- Where a drone's arm leaves the fuselage, a round tube comes out of a clamp made of two halves. Dust and spray must stay out of the ring between tube and clamp, and off the joint beside it.
- Datum: the plane square to the tube in which the end faces of the two clamp halves meet.
- Tube: 50 mm outside, smooth, anodised.
- End face: 80 mm wide and 90 mm high, its upright edges rounded by 6 mm. A 0.4 mm joint crosses it level with the tube's axis. From the joint each half of the face slopes back by 1°, which makes 0.8 mm at the top and bottom.
- The next part on the tube starts 151 mm from the face.
- The part goes on over the tube's plain inner end before the arm is clamped.
- No load but rotor wash and a hose jet. Sun, crop chemicals and vibration for years.
- It must stay in place without tools or adhesive.
- 16,000 a year.

A rubber bell that grips the tube and leans on the clamp needs no fastener. EPDM stands sun, water and most crop chemicals, and compression moulding suits a round shape without undercuts at this volume.

The narrow end has a 47.5 mm bore. On the 50 mm tube it stretches by 5%, enough to hold by friction and still slide on by hand. This grip is a thicker band, about 4.5 mm long.

From there the wall widens and thins, to about 2 mm, and ends in a rim 4 mm thick and 84 mm across. That is 4 mm more than the width of the clamp's face, so the rim reaches over the tube's mouth and the joint on both sides of it. At the face's rounded edges a plain rim would leave a gap of about 1.5 mm, some 34 mm tall on each side and right at the joint, and would not keep dust and spray out. So the rim has a tongue on each side, 49 mm tall at its root and 8 mm deep, that fills the 6 mm rounding and laps the clamp's side by 2 mm. Its tip is 2 mm thick at the joint and thins to nothing 13 mm above and below; on a rim only 80 mm across it would run out to a feather edge even at the joint. The boot is turned to suit the joint when it is fitted, and is still to be tested with a hose. The thin wall lets the rim give when it is pushed against the face, which slopes back by 0.7 mm at the rim's top and bottom and by 0.4 mm at the upper and lower ends of the tongues. The boot reaches 30 mm along the tube from the face, well short of the next part, so it can be slid back to inspect the clamp.

CAD program (CadQuery, mm):

```python
"""Root boot. Rubber dust cover, stretched on the tube against the arm clamp."""

import cadquery as cq

INNER_D = 50
BOOT_LENGTH = 30  # from the clamp's face
FACE_W, FACE_H, FACE_R = 80, 90, 6  # the clamp's face, and the rounding of its upright edges
TONGUE = 8  # how far the tongues reach back past the face


def outline(points):
    """A polygon; a third number at a corner is its own radius."""
    flat = [p[:2] for p in points]
    sketch = cq.Sketch().polygon(flat + flat[:1])
    for x, y, radius in (p for p in points if len(p) > 2):
        corner = cq.selectors.NearestToPointSelector((x, y, 0))
        sketch = sketch.reset().vertices(corner).fillet(radius)
    return sketch.reset()


grip = 0.95 * INNER_D / 2

# The profile, as (distance from the clamp's face, radius)
profile = outline(
    [
        (-TONGUE, 39),
        (-TONGUE, 42),
        (2, 42),
        (8, 39, 5),
        (BOOT_LENGTH - 5, 28, 4),
        (BOOT_LENGTH, 27.5),
        (BOOT_LENGTH, grip),
        (BOOT_LENGTH - 4.5, grip),
        (7, 37, 3),
    ]
)
boot = cq.Workplane("XY").placeSketch(profile).revolve(360, (0, 0, 0), (1, 0, 0))

# The clamp's end, cut out of the rim, leaves a tongue round each upright edge
clamp_end = (
    cq.Workplane("XY")
    .box(TONGUE + 2, FACE_W, FACE_H, centered=(False, True, True))
    .translate((-TONGUE - 2, 0, 0))
    .edges("|Z and >X")
    .fillet(FACE_R)
)

result = boot.cut(clamp_end)
```
